- The threaded mouth of a servo motor's encoder outlet, where the cable's plug screws on.
- Datum: floor of the bore it is pressed into, z = 0, along the barrel's axis.
- Outlet shell: bore 22 mm, mouth at z 13.2.
- Plug: M23 × 1 coupling nut, needing 7 mm of thread up to the free end at z 28.2. The plug has two key grooves, at 270° and 45°, for keys 1.6 mm wide and 1 mm high.
- Contact insert: 19.4 mm across, pushed in from the free end, with the same two grooves. Its latches spring out behind the barrel at z 2.55. Its pins reach z 24.5.
- The motor's power plug has one 3 mm groove at 270° and must not enter.
- It carries the cable screen's earth bond. Frequent plugging, coolant splash.
- 20,000 a year.

Thread, bore and press fit share one axis, so this is a turned part. C360 brass cuts freely, can be broached and conducts the screen's bond. Nickel plating guards the thread.

The spigot is 22.05 mm across, 0.05 mm tight in the shell. It starts at z 2.7, just above the latches, which catch on its foot. At z 13.2 a small step stops it on the shell's mouth. On a smooth spigot only the 0.05 mm press would resist the coupling nut's torque, and the zinc shell creeps when warm and lets it slacken. So the spigot has a straight knurl from z 8 to 12, 22.2 mm across its teeth, which bite 0.1 mm into the shell. It is pressed in with retaining compound, which seals the joint against coolant; the teeth cut through the compound and keep the screen's bond. The last 7 mm carry the M23 × 1 thread.

The bore is 19.6 mm, which gives the insert 0.1 mm all round and leaves 1.2 mm of wall at the spigot, 1.05 mm under the knurl's grooves. Two keys, 1.6 mm wide and 1 mm high, run its whole length. They clock the insert and then the plug. They begin at about z 26.8, in front of the pins' tips at 24.5, so a plug must be turned right before it meets a pin. The key at 45° stops the power plug.

CAD program (CadQuery, mm):

```python
"""Signal barrel."""

import cadquery as cq

LID_END = 23.2
OUTLET_D = 23
OUTLET_END = 38.2
OUTLET_THREAD = 7
OUTLET_SEAT, OUTLET_BORE, OUTLET_FLOOR, BARREL_FOOT = 22, 19.6, 10, 2.7
CODING_H = 1  # the keys in the barrel's bore
SIGNAL_KEYS = [(270, 1.6), (45, 1.6)]
KNURL_AT, KNURL_W, KNURL_D = 8, 4, 22.2  # a straight knurl on the spigot, against the plug's coupling nut; pressed in with retaining compound
KNURL_TEETH, KNURL_GROOVE = 86, 0.35  # 0.8 apart; the side of the square whose corner cuts each groove, 0.25 deep


def profile(points):
    """A half section (radius, z) to revolve about z."""
    return cq.Workplane("XZ").polyline(points).close()


OUTLET_L, OUTLET_SHOULDER = OUTLET_END - OUTLET_FLOOR, LID_END - OUTLET_FLOOR
THREAD_FROM = OUTLET_L - OUTLET_THREAD
OUTLET_SPIGOT_R, CODING_R = (OUTLET_SEAT + 0.05) / 2, OUTLET_BORE / 2 - CODING_H
BARREL_OUTSIDE = [(OUTLET_D / 2 - 0.7, OUTLET_L), (OUTLET_D / 2, OUTLET_L - 0.7), (OUTLET_D / 2, THREAD_FROM), (OUTLET_D / 2 - 0.15, THREAD_FROM - 0.15),
                  (OUTLET_D / 2 - 0.15, OUTLET_SHOULDER), (OUTLET_SPIGOT_R, OUTLET_SHOULDER),
                  (OUTLET_SPIGOT_R, KNURL_AT + KNURL_W), (KNURL_D / 2, KNURL_AT + KNURL_W), (KNURL_D / 2, KNURL_AT), (OUTLET_SPIGOT_R, KNURL_AT),
                  (OUTLET_SPIGOT_R, BARREL_FOOT + 0.8), (OUTLET_SPIGOT_R - 0.3, BARREL_FOOT)]
BARREL_MOUTH = [(OUTLET_BORE / 2 + 0.4, OUTLET_L), (CODING_R, OUTLET_L - CODING_H - 0.4)]  # one chamfer leads into the bore and onto the keys


def keyed_bore(keys):
    bore = cq.Workplane("XY").circle(OUTLET_BORE / 2).extrude(OUTLET_L)
    for angle, width in keys:
        key = (
            cq.Workplane("XY")
            .center(OUTLET_BORE / 2, 0)
            .rect(2 * CODING_H + 0.4, width)
            .extrude(OUTLET_L)
            .rotate((0, 0, 0), (0, 0, 1), angle)
        )
        bore = bore.cut(key)
    return bore


keys = SIGNAL_KEYS

# the knurl's grooves
grooves = (
    cq.Workplane("XY", origin=(0, 0, KNURL_AT))
    .polarArray(KNURL_D / 2, 0, 360, KNURL_TEETH)
    .polygon(4, KNURL_GROOVE * 2**0.5)
    .extrude(KNURL_W)
)

barrel = (
    profile([*BARREL_OUTSIDE, (CODING_R, BARREL_FOOT), *BARREL_MOUTH[::-1]])
    .revolve(360, (0, 0, 0), (0, 1, 0))
    .cut(keyed_bore(keys))
    .cut(grooves)
)

result = barrel
```
